- Trips three slotted optical switches as a carriage passes.
- Datum: the carriage's outer side face (y = 0) and middle (x = 0); z from the slide's mounting face.
- Carriage: two M3 threads at x = ±5, z = 68.5. Its top, z = 74, carries a load plate that may overhang.
- Switch forks: slot 5 wide, its middle at y = 8; slot floor at z = 32.2, fork tops at z = 41.4. The blade must dip in by 5 mm or more.
- The switches are set for edges at x = ±10.
- The slide's wall stands 3.5 mm behind the carriage's face. Cable clips reach z = 26.
- It moves at 500 mm/s and carries nothing, but hands may brush it.
- Dry air; 1,000 a year.

Nothing loads this part, so 1 mm stainless sheet is enough, laser cut and bent twice. Type 304 needs no coating. All edges are deburred and broken by 0.2 mm at most, for the hands that brush them; the cut faces between, which set the switching points, stay as cut.

The upper leg lies on the carriage from z = 72, 2 mm below the load plate. At z = 57 the sheet steps out by 7.5 mm, and the blade drops to z = 35. It dips 6.4 mm into the forks, with 2.8 mm left to the slot's floor and 2 mm on each side.

The flag is 20 mm wide, which puts its edges at ±10. The corners are rounded 1 mm for the hands that brush it.

An outward pull of 20 N at the tip bends it: 20 × 33.5 / (13.2 × 1² / 6) = 305 MPa across the screw holes, past yield. I accept that, since it can be bent back or replaced by undoing two screws.

The model, in CadQuery:

```python
"""Flag. x and z are as in the brief; y runs from the slide's middle, so the carriage's outer side face lies at y = 41."""

import cadquery as cq

CLEAR = {3: 3.4, 4: 4.5, 5: 5.5}
WING_T = 7
WING_Y = 37.5  # the rows of load holes
FLAG_HOLE_PITCH = 10
FLAG_HOLE_Z = 68.5
FLAG_W = 20
FLAG_T = 1  # it carries no load; about 20 N from the side bend it
FLAG_R = 1
FLAG_Z = (72, 57, 35)  # top, step, bottom
BEAM_Y = 49
WING_OUT = WING_Y + WING_T / 2


def edges_at(*points):
    """Selects the edges along x whose middles are at these (y, z) points."""
    first, second = [cq.selectors.NearestToPointSelector((0, y, z)) for y, z in points]
    return first + second


top, step, bottom = FLAG_Z
inner, outer = BEAM_Y - FLAG_T / 2, BEAM_Y + FLAG_T / 2
flag = (
    cq.Workplane("YZ")
    .polyline([(WING_OUT, top), (WING_OUT, step - FLAG_T), (inner, step - FLAG_T), (inner, bottom), (outer, bottom), (outer, step),
               (WING_OUT + FLAG_T, step), (WING_OUT + FLAG_T, top)])
    .close()
    .extrude(FLAG_W / 2, both=True)
    .edges(edges_at((WING_OUT + FLAG_T, step), (inner, step - FLAG_T)))
    .fillet(FLAG_T)
    .edges(edges_at((WING_OUT, step - FLAG_T), (outer, step)))
    .fillet(2 * FLAG_T)
    .edges("|Y")
    .edges("<Z or >Z")
    .fillet(FLAG_R)
    .copyWorkplane(cq.Workplane("XZ", origin=(0, WING_OUT, FLAG_HOLE_Z)))
    .rarray(FLAG_HOLE_PITCH, 1, 2, 1)
    .hole(CLEAR[3], FLAG_T)
)

result = flag
```
